A small suction fan has an open impeller whose blades need a front cover that turns with them. Its other side faces the fixed fan base.

- Datum: the fan's axis, z = 0 at the base's upper face.
- Nine blades of PA6-GF30, about 1.2 mm thick at their free edges. These lie on a cone from z = 1.7 at radius 14.6 to z = 4.5 at radius 33, where the impeller ends.
- Each blade follows an arc through (16.2,0), (21.5,−11) and (19.5,−25).
- A lip on the base, radius 14.0 and 1.5 high, leads the air in.
- Speed: 24,000 rpm. Nothing may touch the base.
- Little air should slip back from rim to inlet between cover and base.
- Moist air. 60,000 a year.

At 24,000 rpm the rim moves at 83 m/s, and the hoop stress is about density x speed² = 1,360 x 83² = 9 MPa. Glass-filled nylon carries that easily, stays stiff and can be welded to blades of the same material.

The cover is a shallow cone, 1.4 mm thick, from radius 14.6 to 33. Nine grooves 0.3 mm deep take the blades' edges, which places it for welding.

Its inner edge passes outside the base's lip with 0.6 mm to spare and overlaps it in height by 0.9, so returning air has to turn a corner. Toward the rim the cone rises and the gap to the base would grow from 0.6 to 3.4 mm. Three ring ribs at radii 22, 26 and 30 bring it back to 0.6 and throttle the backflow. The ribs are 1 mm wide at the tip and thicken toward the cone for draft.

The model, in CadQuery:

```python
"""Impeller shroud. The fan's axis is z, and the base's upper face lies at z = 34.9."""

from math import hypot

import cadquery as cq

IMPELLER_R, EYE_R, BLADES, BLADE_T, IMPELLER_T = 33, 14.6, 9, 1.3, 1.2
IMPELLER_LOW, IMPELLER_HIGH, SHROUD_RISE = 35.5, 43.8, 2.8
BLADE_SINK = 0.3


def ring(*points):
    """The half section (r, z) of a round piece, revolved about z."""
    return cq.Workplane("XZ").polyline(points).close().revolve(360, (0, 0, 0), (0, 1, 0))


def shroud_face(r):
    """Height of the shroud's upper face at radius r."""
    return IMPELLER_LOW + IMPELLER_T + 0.2 + SHROUD_RISE * (r - EYE_R) / (IMPELLER_R - EYE_R)


def make_blade():
    """A backward-curved blade, narrowing toward the shroud and sunk into its upper face."""
    root = IMPELLER_HIGH - IMPELLER_T + 0.2
    path = [(EYE_R + 1.6, 0), (21.5, -11), (19.5, -25)]
    center = cq.Edge.makeThreePointArc(*[cq.Vector(x, y, 0) for x, y in path]).arcCenter()

    def side(offset):
        points = []
        for x, y in path:
            dx, dy = x - center.x, y - center.y
            scale = 1 + offset / hypot(dx, dy)
            points.append((center.x + dx * scale, center.y + dy * scale))
        return points

    inner, outer = side(-BLADE_T / 2), side(BLADE_T / 2)
    blade = (
        cq.Workplane("XY")
        .moveTo(*inner[0])
        .threePointArc(inner[1], inner[2])
        .tangentArcPoint(outer[2], relative=False)
        .threePointArc(outer[1], outer[0])
        .tangentArcPoint(inner[0], relative=False)
        .close()
        .extrude(root - IMPELLER_LOW, taper=0.6)
        .mirror("XY")
        .translate((0, 0, root))
    )
    return blade.cut(ring(
        (0, 0), (IMPELLER_R, 0), (IMPELLER_R, shroud_face(IMPELLER_R) - BLADE_SINK), (0, shroud_face(0) - BLADE_SINK),
    ))


def make_impeller_shroud():
    """Its ribs run close over the fan base and cut the backflow; the blades are welded into its grooves."""
    under = lambda r: shroud_face(r) - IMPELLER_T - 0.2
    shroud = ring(
        (EYE_R, under(EYE_R)), (IMPELLER_R, under(IMPELLER_R)),
        (IMPELLER_R, shroud_face(IMPELLER_R)), (EYE_R, shroud_face(EYE_R)),
    )
    for r in (22, 26, 30):
        shroud = shroud.union(ring(
            (r - 0.5, IMPELLER_LOW), (r + 0.5, IMPELLER_LOW), (r + 0.6, under(r) + 0.5), (r - 0.6, under(r) + 0.5),
        ))
    blade = make_blade()
    for i in range(BLADES):
        shroud = shroud.cut(blade.rotate((0, 0, 0), (0, 0, 1), i * 360 / BLADES))
    return shroud


result = make_impeller_shroud()
```
